- One of 13 upright wires in a gate leaf. It fills the border and gives the mesh depth, so that the leaf doesn't flap.
- Datum: the leaf's mid height and the centre plane of its border; "forward" is toward the user.
- Border rods, 8 mm: at 625 mm above and below, in the datum plane. The wire ends on them.
- Cross wires, 4 mm: at 42, 292 and 542 mm above and below, 6 mm forward.
- Stiffening wires, 4 mm: at mid height and 584 mm above and below, 22.6 mm forward. This wire passes in front of them and carries them.
- All crossings are resistance welded and sink by 1 mm.
- Load: about 4 N sideways in the leaf's plane, passed along its whole height.
- Rain and frost.
- Yearly need: 130,000.

The wire must touch horizontals at three depths, so it has to be shaped, and at 130,000 a year the shaping must be quick. I weld straight 4 mm wire into a flat mat and let a press crimp all 13 at once.

Each crimp is a V with flanks at 36 degrees, about 50 mm high, so it fits between its neighbours. Its tip stands 16.6 mm forward of the straight wire. The bends have a 6 mm centre-line radius, one wire diameter inside.

The outermost flanks run on 4 mm further back than the others, which brings the ends onto the border rods; a straight 13 mm is left there to weld.

Between cross wires 250 mm apart, 4 N bends the wire with 4 x 125 / 6.28 = 80 MPa. S355 has ample margin for that.

The model, in FreeCAD:

```python
"""Upright wire. As welded: the cross wires, the crimp wires and the frame have sunk into its back.

The origin is at mid height on the straight wire's axis, 9 mm forward of the border's centre plane; forward is -Y.
"""

import FreeCAD as App
import Part
from FreeCAD import Vector
from math import hypot, radians, sin, tan

LEAF_H = 1250
ROD_D = 8
WIRE_D = 4
CROSS_PITCH = 250
WIRE_OVERHANG = 4  # past the centre of the last rod or wire
SET_DOWN = WIRE_D / 4  # each resistance weld sinks the wires so far into each other
BAND_H, CRIMP_ANGLE, CRIMP_R = 84, 36, 6
CRIMP_DEPTH = 18
LAYER = WIRE_D - SET_DOWN
LEAF_Y = LAYER + (ROD_D + WIRE_D) / 2
CRIMP_WIRE_Y = -CRIMP_DEPTH + CRIMP_R * (hypot(1, tan(radians(CRIMP_ANGLE))) - 1) + LAYER
CROSS_ZS = sorted(side * (BAND_H / 2 + i * CROSS_PITCH) for side in (-1, 1) for i in range(3))
CRIMP_ZS = [i * (BAND_H + 2 * CROSS_PITCH) for i in (-1, 0, 1)]


def bent_rod(corners, diameter, radius):
    """Round rod, bent to one radius at each corner of its centre line."""
    edges = []
    start = corners[0]
    for before, corner, after in zip(corners, corners[1:], corners[2:]):
        back = (before - corner).normalize()
        ahead = (after - corner).normalize()
        half = back.getAngle(ahead) / 2
        bend_start = corner + back * (radius / tan(half))
        bend_mid = corner + (back + ahead).normalize() * (radius / sin(half) - radius)
        bend_end = corner + ahead * (radius / tan(half))
        edges.append(Part.LineSegment(start, bend_start).toShape())
        edges.append(Part.Arc(bend_start, bend_mid, bend_end).toShape())
        start = bend_end
    edges.append(Part.LineSegment(start, corners[-1]).toShape())
    profile = Part.Wire(Part.Circle(corners[0], corners[1] - corners[0], diameter / 2).toShape())
    return Part.Wire(edges).makePipeShell([profile], True, False)


def upright_path():
    """Three V crimps; the outer flanks run on by one wire, so that both ends lie on the frame."""
    slope, end = tan(radians(CRIMP_ANGLE)), LEAF_H / 2 + WIRE_OVERHANG
    levels = (WIRE_D, 0, 0, WIRE_D)
    path = [Vector(0, WIRE_D, -end)]
    for z, below, above in zip(CRIMP_ZS, levels, levels[1:]):
        path += [Vector(0, below, z - (CRIMP_DEPTH + below) / slope), Vector(0, -CRIMP_DEPTH, z),
                 Vector(0, above, z + (CRIMP_DEPTH + above) / slope)]
    return path + [Vector(0, WIRE_D, end)]


def cross_rod(diameter, y, z):
    return Part.makeCylinder(diameter / 2, 2 * WIRE_D, Vector(-WIRE_D, y, z), Vector(1, 0, 0))


# the whole set-down is drawn in this wire, without its flash
set_down = [cross_rod(WIRE_D, LAYER, z) for z in CROSS_ZS]
set_down += [cross_rod(WIRE_D, CRIMP_WIRE_Y, z) for z in CRIMP_ZS]
set_down += [cross_rod(ROD_D, LEAF_Y, z) for z in (-LEAF_H / 2, LEAF_H / 2)]

wire = bent_rod(upright_path(), WIRE_D, CRIMP_R).cut(set_down)

result = wire
Part.show(result)
```
